Inside our inverted microscope a slanting beam climbs from a mirror to the eyepiece head. I need the tube that holds a field lens in that beam and keeps stray light out. Measure everything down the beam from the head's seat.

The tube hangs from a brass ring whose bore is 27.5 mm between 15 and 3 mm. At 3 mm an exit lens begins, and its face bulges 0.4 mm toward the tube. The field lens is a bought doublet, 25 mm across and 5.5 mm thick. Its upper rim belongs at 150 mm, and it is put in from below. Leave as much of it open as its seating allows.

The ring and tube go in together through an M36 thread. At 199 mm the axis meets a vertical beam 23 mm wide, at 45°, which must stay clear. The focus slide moves above the tube: at its lowest, its rail comes within 14.85 mm of the axis, 93 mm down. Nothing loads the tube but its own weight and the lens. Temperatures run from 5 to 40 °C. Quantity: 400 a year.

Two lenses must share one axis although they sit almost 150 mm apart, so a single turned piece joins the ring to the field lens. It is 6061, light enough to hang from one end, and black anodised against reflections.

The upper end is 27.55 mm in diameter and presses 9 mm deep into the 27.5 mm bore. A small step to 28 mm meets the ring's lower end and sets the lens distance. The tube stops 5 mm below the head's seat, which leaves 1.6 mm to the bulge of the exit lens.

The bore is 24 mm, so the 25 mm lens meets a narrow shoulder above it and loses only 0.5 mm of its edge all round. Nothing below holds the lens, so it is cemented in. Its recess is 6 mm deep and guards the glass. With an outside of 28 mm there is still 1.45 mm of wall around the lens, and the tube passes freely through the M36 thread. It clears the focus rail by only 0.85 mm at the lowest focus, so the outside must not grow. Its lower end, at 156 mm, stays about 9 mm clear of the vertical beam.

The part in build123d (millimetres):

```python
"""Light tube. z runs up the beam from the head's seat, so places down the beam are negative."""

from build123d import *

LENS_D = 25
FIELD_AT = -150
EXIT_CLEAR = 27.5
DOVETAIL_END = -15
LIGHT_TUBE = ([(28, FIELD_AT - 6), (28, DOVETAIL_END), (EXIT_CLEAR + 0.05, DOVETAIL_END), (EXIT_CLEAR + 0.05, -6), (27, -5)],
              [(LENS_D + 0.1, FIELD_AT - 6), (LENS_D + 0.1, FIELD_AT), (24, FIELD_AT), (24, -5)])  # it carries the field lens and shuts out stray light


def turned(outside, bore=()):
    """A round piece. A bore that ends on diameter 0 is blind."""
    first, last = outside[0][1], outside[-1][1]
    inside = [*bore, (0, last)] if bore and bore[-1][0] == 0 else bore or [(0, first), (0, last)]
    with BuildPart() as piece:
        with BuildSketch(Plane.XZ):
            Polygon(*[(d / 2, z) for d, z in dict.fromkeys([*outside, *inside[::-1]])], align=None)
        revolve(axis=Axis.Z)
    return piece.part


result = turned(*LIGHT_TUBE)
```
